On each of a drone's four lift motors this part holds the propeller down on an M6 x 1 shaft that turns at up to 7,000 rpm, and also forms the hub's smooth top. It bears on a serrated washer 11 mm across, above which the shaft stands 14.8 mm; two screw heads on the plate beneath leave a free radius of 13.6 mm round the axis, and above there is open air. The propeller pulls upward with 33 N at full thrust, while pegs in the hub carry the torque, and crews change propellers outdoors with simple tools; 1,200 a year are needed.

At 7,000 rpm the nut must run true, so I turn it from aluminium bar, with thread and seat on the same axis, and anodise it black.

It is 22 mm across, which covers the washer and clears the screw heads by 2.6 mm. Above a 3 mm land it curves to a blunt point at 38 mm. The M6 thread is 18 mm deep, so the shaft enters for its full 14.8 mm and cannot bottom before the nut clamps. That length is ample for 33 N; it is there so that an aluminium thread lasts through many propeller changes. A tapered mouth helps to start it.

Flats would spoil the round form. A 2.5 mm cross hole, 26 mm above the seat, takes a plain pin for tightening. It lies in solid metal above the tapped bore, so the pin never meets the shaft.

CAD program (build123d, mm):

```python
"""Lift nut."""

from build123d import *

LEAD_IN = 0.4
LIFT_MOTOR = (50, 37, 51, 61, 8, 6, 25)
LIFT_NUT = (22, 38)
NUT_DEPTH, NUT_PITCH, TOMMY_D, TOMMY_ABOVE = (18, 14), (1, 1.25), 2.5, 8
UP = (Align.CENTER, Align.CENTER, Align.MIN)
CUT = Mode.SUBTRACT


def rod(d, a, b, mode=Mode.ADD):
    """A cylinder from point a to point b."""
    way = Vector(b) - Vector(a)
    with Locations(Plane(a, z_dir=way)):
        return Cylinder(d / 2, way.length, align=UP, mode=mode)


def mouth(d, at, inward):
    """Cuts a lead-in at the mouth of a bore."""
    with Locations(Plane(at, z_dir=inward)):
        return Cone(d / 2 + LEAD_IN, d / 2 - LEAD_IN, 2 * LEAD_IN, align=UP, mode=CUT)


def tap_drill(thread, pitch):
    return round(thread - pitch + 0.001, 1)


def nut_outline(nut):
    """Radius and height at the top of the land, in the middle of the flank, and at the tip."""
    d, length = nut
    return (d / 2, 3), (0.39 * d, 0.55 * length), (2.2, length)


nut = LIFT_NUT
thread = LIFT_MOTOR[5]
pitch = NUT_PITCH[0]
depth = NUT_DEPTH[0]

land, flank, tip = nut_outline(nut)
with BuildPart() as piece:
    with BuildSketch(Plane.XZ):
        with BuildLine():
            Polyline(tip, (0, tip[1]), (0, 0), (land[0], 0), land)
            ThreePointArc(land, flank, tip)
        make_face()
    revolve(axis=Axis.Z)
    Cylinder(thread / 2, depth, align=UP, mode=CUT)
    mouth(thread, (0, 0, 0), (0, 0, 1))
    Cylinder(tap_drill(thread, pitch) / 2, depth + 2 * pitch, align=UP, mode=CUT)
    rod(TOMMY_D, (0, -nut[0], depth + TOMMY_ABOVE), (0, nut[0], depth + TOMMY_ABOVE), CUT)

result = piece.part
```
